On a pool robot, a slot for the upright side plate cuts the deck's edge into a tongue 17 mm wide and 88 mm long, free at its rear end. This piece ties that end to the plate.

Datum: x aft, y outward from the plate's outer face, z up from the deck's top face.

- Tongue: ABS, top at z 0, y 0 to 17, ending at x 48 with its outer corner rounded at 16 mm.
- Plate: ABS, upright at y 0, reaching z 17 at x 32 and lower further aft.
- Another piece covers the deck up to x 12.
- A fin under the tongue may push it up or down with 1.6 N.
- It works in chlorinated water and must leave no edge to catch a hand.
- Quantity: 120 a year.

Two faces meet at a right angle and need joining near the tongue's free end, so the piece is a small angle. Both neighbours are ABS; a strip of the same plastic can be solvent-cemented to them and leaves no screw heads. I cut it from 1 mm sheet and bend it hot over a form with a 1 mm inside radius.

It is 18 mm wide and sits at x 14 to 32: clear of the piece in front, and ending just where the tongue's corner starts to round. The foot runs 15 mm out, 2 mm short of the edge. The leg rises 6.5 mm, well below the plate's sloping top. Above the bend it has 4.5 mm of flat contact, at least 14 mm wide between the rounded corners, so 1.6 N over 14 x 4.5 mm is 0.03 MPa of shear on the cement. The push also has a lever: at worst it acts at the tongue's edge, 17 mm out, and gives 27 N mm. Over 14 x 4.5² / 6 = 47 mm³ that is 0.58 MPa of pull at the ends of the contact, still little for cemented ABS. The strip itself bends at 27 / (18 x 1² / 6) = 9 MPa, and ABS yields near 40.

Left square, the strip's corners and exposed edges would stand 1 mm proud, where a hand can catch. So the four corners are rounded at 2 mm and the exposed edges at 0.5 mm. The edges that lie against deck and plate stay square.

CAD program (CadQuery, mm):

```python
"""Rear strap. x 0 is the middle of its width, at the brief's x 23; z 0 is the middle of the 3 mm deck, 1.5 under its top face; y is the brief's."""

import cadquery as cq

SHEET = 3  # thickness of the deck
STRIP_T, STRIP_R = 1, 1  # the strip's thickness and inner bend radius
REAR_STRAP_W = 18
REAR_STRAP_UP = 8
REAR_STRAP_OUT = 15
CORNER_R, EDGE_R = 2, 0.5  # leave nothing to catch a hand

width = REAR_STRAP_W
bottom = SHEET / 2
top = bottom + STRIP_T
outer_r = STRIP_R + STRIP_T

# along the deck's tongue and up the side plate
strip = (
    cq.Workplane("YZ")
    .moveTo(REAR_STRAP_OUT, bottom)
    .lineTo(outer_r, bottom)
    .tangentArcPoint((0, bottom + outer_r), relative=False)
    .lineTo(0, REAR_STRAP_UP)
    .lineTo(STRIP_T, REAR_STRAP_UP)
    .lineTo(STRIP_T, top + STRIP_R)
    .tangentArcPoint((STRIP_T + STRIP_R, top), relative=False)
    .lineTo(REAR_STRAP_OUT, top)
    .close()
    .extrude(width / 2, both=True)
)
strip = strip.edges("(|Z and >Y) or (|Y and >Z)").fillet(CORNER_R)  # the four corners
strip = strip.edges(">Y").edges(">Z").fillet(EDGE_R)  # from the foot's upper edge the round runs on along all exposed edges

result = strip
```
